- Holds at least 50 ml of bubble liquid in a toy's trunk.
- Datum: floor level under the toy's middle; y backward, z up.
- Room: x = ±30.5 between leads, y = -16.5 to 33.2. Rails below at z = 39.8. At z = 50, a rib on each side of the front half leaves only x = ±30.14 at y = -7.5.
- Lid: ABS, 60.6 x 49.5 mm, underside at z = 66, then sunk 0.35 mm by welding. Its locating rim is 57.6 x 46.5 mm and 1.8 mm deep.
- On the lid: a 5 mm suction pipe at (20.9, 15), down to z = 42.6. A cage, open below, at (0, 10) holds a 4 mm ball that must rest at z = 63.5 and be free to rise.
- Filler pipe: ABS, enters from behind at x = -21, z = 49.5. It is 12.8 mm across at its end, y = 39.4, slightly thicker behind, bore 10.4 mm. Room for its joint: back to y = 46. Outside, it turns up to a mouth at z = 65, where the liquid is poured in; the air leaves through the lid, by the ball's cage.
- Watertight in every position. 100,000 a year.

I fill the room: 60.6 x 49.5 mm outside, 25.65 mm high, with 1.4 mm walls. Inside, 57.8 x 46.7 x 24.2 mm makes 65 ml before corners and draft, so 50 ml is safe. ABS welds to the lid and takes solvent cement at the filler.

The rim stands at z = 65.65, which is where the lid ends up after welding. The walls narrow downward by 1°, so the core and the cavity part at the rim. At z = 50 the tank is 60.05 mm wide, and clears the ribs there by about 0.1 mm a side. The front corners have a 9 mm radius, the rear ones 3 mm.

For the filler, a round socket 16 mm across runs back to y = 45.95. It holds the pipe over about 5.6 mm of length with about 0.03 mm a side, room for cement, and has a lead-in at its mouth. One slide forms its bore and its outside, which would otherwise lock in the cavity.

A slim post rises from the floor to z = 61.5 under the cage. The ball rests on it and can't drop out.

The model, in OpenSCAD:

```openscad
// Tank.

$fn = 96;

DRAFT = 1; // degrees: on moulded walls
LEAST_DRAFT = 0.6; // and on ribs, bosses and bores
GAP = 0.2; // between mouldings that lie in one another
WALL = 2.0;
PACK_DEEP = 48;
PACK_IN = PACK_DEEP - WALL;
TANK_X = 30.3;
TANK_Y = [-16.5, 33];
TANK_Z = [40, 66];
TANK_WALL = 1.4;
DIRECTOR = [0.6, 0.35, 35];
RETURN_AT = [0, 10];
BALL_D = 4;
BALL_Z = 63.5;
FILLER_AT = [21, 49.5];
FILLER_LEG = [13, 10.4];
FILLER_SEAT = 39.4;
eps = 0.01;

function slope(degrees) = tan(degrees);

TANK_RIM = TANK_Z[1] - DIRECTOR[1];
LEG_TIP = FILLER_LEG[0] / 2 - (PACK_DEEP - FILLER_SEAT) * slope(LEAST_DRAFT);

// A round post that is d across at z0.
module post(d, z0, z1, angle = 0) {
    high = z1 - z0;
    translate([0, 0, z0])
        cylinder(h = high, r1 = d / 2, r2 = d / 2 - high * slope(angle));
}

// The tank's outline, grown by "by", has its size at the rim and narrows downwards.
module tank_block(z0, z1, by = 0) {
    function drawn(r, z) = r + by - (TANK_RIM - z) * slope(DRAFT);

    hull()
        for (side = [-1, 1], corner = [[TANK_Y[0] + 9, 9], [TANK_Y[1] - 3, 3]])
            translate([side * (TANK_X - corner[1]), corner[0], z0])
                cylinder(h = z1 - z0, r1 = drawn(corner[1], z0), r2 = drawn(corner[1], z1));
}

// z points out of the back
module tank_port() {
    translate([-FILLER_AT[0], 0, FILLER_AT[1]])
        rotate([-90, 0, 0])
            children();
}

// The socket that the filler's leg is cemented in, with its lead-in, and the way on into the tank.
module port_bore() {
    inner = FILLER_LEG[1] / 2;
    seat = FILLER_SEAT - GAP;
    end = PACK_IN - 0.05;
    mouth = LEG_TIP + 0.03 + (end - FILLER_SEAT) * slope(LEAST_DRAFT);
    tank_port()
        rotate_extrude()
            polygon([
                [0, TANK_Y[1] - 3],
                [inner - 0.1, TANK_Y[1] - 3],
                [inner, seat],
                [LEG_TIP + 0.03, seat],
                [mouth, end - 0.5],
                [mouth + 0.5, end],
                [mouth + 0.5, end + eps],
                [0, end + eps]
            ]);
}

low = TANK_Z[0];
high = TANK_RIM;

union() {
    difference() {
        union() {
            tank_block(low, high);
            tank_port()
                post(FILLER_LEG[0] + 2 * TANK_WALL + 0.2, TANK_Y[1] - 2.5, PACK_IN - 0.05, LEAST_DRAFT);
        }
        tank_block(low + TANK_WALL, high + eps, -TANK_WALL);
        port_bore();
    }
    translate(RETURN_AT)
        post(2.7, low + TANK_WALL - eps, BALL_Z - BALL_D / 2, DRAFT); // it keeps the ball in its cage
}
```
